Four of these hold a small satellite upright on a bench plate, one at each corner; we need 48 a year. Measure from the plate's top and the satellite's vertical axis. The body is 100 mm square with 1 mm corner radii, so its corner edges lie 70.3 mm out on the diagonals. Its feet stand 15 mm above the plate. The plate has four M4 threads for each bracket, 20 mm apart along the diagonal and 30 mm across it, centred 82 mm from the axis. Two feet have a 1.5 mm spring plunger at 45, 45 mm that must stay free. Open solar panels reach 41.2 mm forward of the axis beside the front corners. The satellite weighs 3.2 kg and is lowered in and lifted out by hand. Someone may push it sideways with 20 N, 340 mm above its feet; two brackets share that. Its anodised edges must not be scratched.

The bracket touches anodised edges, so I want plastic, and 48 a year suits powder-printed PA12 with no tool. A V groove with 0.2 mm of play to each face guides the corner for 75 mm, and a ledge at 15 mm carries the foot. The groove opens by 1 mm over its last 2 mm, so the satellite finds its way in.

The push gives 20 x 340 / 75 = 91 N at the groove's top, 45 N a bracket, at 45 degrees to the web. Across the 12 mm web that is 32 N x 75 mm / 624 mm³ = 3.8 MPa, and under 6 MPa with the part along it. PA12 bears that easily.

The web starts 66.5 mm from the axis, 2 mm outside the plunger. The 42 mm wide, 4 mm thick sole takes the four screws, with 3 mm fillets to the web that leave room for the heads.

The model, in CadQuery:

```python
"""Stand bracket. x runs out along the body's diagonal."""

import math
import cadquery as cq

SEAT = 15  # from the plate up to the satellite's feet
STATIONS = (58, 121)  # middle of the sole, from the axis along each of the body's sides; the second, for a wider body, is not used here
BOLT_ALONG, BOLT_ACROSS = 20, 30
WEB_T, WEB_IN, WEB_OUT, WEB_TOP, WEB_KNEE, WEB_H, WEB_R = 12, 66.5, 97, 77, 30, 92, 4  # along the diagonal, from the body's axis
SOLE_W, SOLE_T, SOLE_R, SOLE_BLEND = 42, 4, 4, 3
GROOVE_PLAY, GROOVE_LEAD = 0.2, 1
BODY = 100
HALF = BODY / 2
CLEAR = {1.6: 1.8, 2: 2.2, 2.5: 2.7, 3: 3.2, 4: 4.5}

groove = (HALF + GROOVE_PLAY) * math.sqrt(2)

side = (
    cq.Workplane("XZ")
    .polyline([(WEB_IN, 0), (WEB_OUT, 0), (WEB_OUT, WEB_KNEE), (WEB_TOP, WEB_H), (WEB_IN, WEB_H)])
    .close()
    .extrude(WEB_T / 2, both=True)
    .faces(">Z")
    .edges(">X")
    .fillet(WEB_R)
)

sole = (
    cq.Workplane("XY", origin=((WEB_IN + WEB_OUT) / 2, 0, 0))
    .rect(WEB_OUT - WEB_IN, SOLE_W)
    .extrude(SOLE_T)
    .edges("|Z")
    .fillet(SOLE_R)
    .faces(">Z")
    .workplane(origin=(STATIONS[0] * math.sqrt(2), 0, 0))
    .rarray(BOLT_ALONG, BOLT_ACROSS, 2, 2)
    .hole(CLEAR[4])
)

bracket = (
    side.union(sole)
    .edges("|X")
    .edges(cq.selectors.BoxSelector((WEB_IN, -WEB_T, SOLE_T - 1), (WEB_OUT, WEB_T, SOLE_T + 1)))
    .fillet(SOLE_BLEND)
)

# V groove for the body's corner edge, with a ledge under its foot
v_groove = cq.Workplane("XY", origin=(0, 0, SEAT)).polygon(4, 2 * groove).extrude(WEB_H)
lead = (
    cq.Workplane("XY", origin=(0, 0, WEB_H - 2 * GROOVE_LEAD))
    .polygon(4, 2 * groove)
    .workplane(offset=2 * GROOVE_LEAD)
    .polygon(4, 2 * (groove + GROOVE_LEAD))
    .loft(ruled=True)
)

result = bracket.cut(v_groove).cut(lead)
```
